Twelve TO-220 power transistors of a hoverboard's motor controller need a common mount that takes their heat and leads it to the cast frame. In plan, x is from the board's middle and y from its centre line. The tabs' M3 screws are at (81.5, ±42.6), (90.5, ±50.7) and (113, 128, 143 and 158, ±63). The tabs are live, so a 0.4 mm silicone sheet lies between them and the mount, and a bush insulates each tab from its screw. Frame bosses with M4 threads stand at (102.5, ±61.5) and (158, ±75); 6.5 mm posts for the circuit board pass through at (100, ±15) and (160, ±29). Cross beams limit the room to x = 73.5 to 169, girders limit it to 69.4 mm each side of the centre line from x = 96 to 126, and bosses 13 mm across stand at (122, ±77.5). The heat is about 22 W for seconds at peak. 100,000 a year.

Peaks last seconds, so the mount must first store heat and then spread it. A flat plate does both, and at 100,000 a year it is pierced and blanked from 5052 sheet, with only the transistor holes tapped afterwards.

At 3 mm thick it weighs about 100 g and stores 90 J/K. Ten seconds at 22 W warm it by about 2.5 K on average. The same thickness gives an M3 screw six turns of thread, so the transistors need no nuts. The holes and edges are deburred on the transistors' side after tapping, so that they don't cut the insulating sheet.

The outline follows the room. Its inner corners are cut off along the slanted transistors. It keeps to 69 mm each side of the centre line, 0.4 mm clear of the girders and 2 mm clear of the bosses at x = 122, then steps out to 80.5 mm as two ears for the outer frame screws. Holes of 8 mm clear the circuit board's posts by about 0.75 mm all round. Corners are rounded to 1.8 mm for the die.

The part in build123d (millimetres):

```python
"""Heat plate."""

from build123d import *

PLATE_SCREWS = [(158, 75), (102.5, 61.5)]
BOARD_POSTS = [(100, 15), (160, 29)]
PLATE_THICK = 3
PLATE_OUTLINE, PLATE_CORNER = [(74, 44), (102, 69), (148, 69), (148, 80.5), (168, 80.5)], 1.8
TRANSISTORS = [(81.5, 42.6, 42), (90.5, 50.7, 42), *[(x, 63, 0) for x in (113, 128, 143, 158)]]  # screw, and the slant of the row
TRANSISTORS_XY = [(x, y) for x, y, _ in TRANSISTORS]
PLATE_HOLES = {4.5: PLATE_SCREWS, 8: BOARD_POSTS}


def both(*places):
    """The places on both sides of the middle line."""
    return [(p[0], side * p[1], *(side * v for v in p[2:])) for p in places for side in (1, -1)]


def mirrored(half):
    """A closed outline from its half on +y."""
    return [*[(x, -y) for x, y in half], *half[::-1]]


def rounded_blank(half, holes):
    """A flat piece from its outline's half on +y and its holes, {diameter: places}."""
    with BuildSketch() as blank:
        Polygon(*mirrored(half), align=None)
        fillet(blank.vertices(), PLATE_CORNER)
        for d, places in holes.items():
            with Locations(both(*places)):
                Circle(d / 2, mode=Mode.SUBTRACT)
    return blank.sketch


with BuildPart() as plate:
    extrude(rounded_blank(PLATE_OUTLINE, {**PLATE_HOLES, 3: TRANSISTORS_XY}), amount=PLATE_THICK)

result = plate.part
```
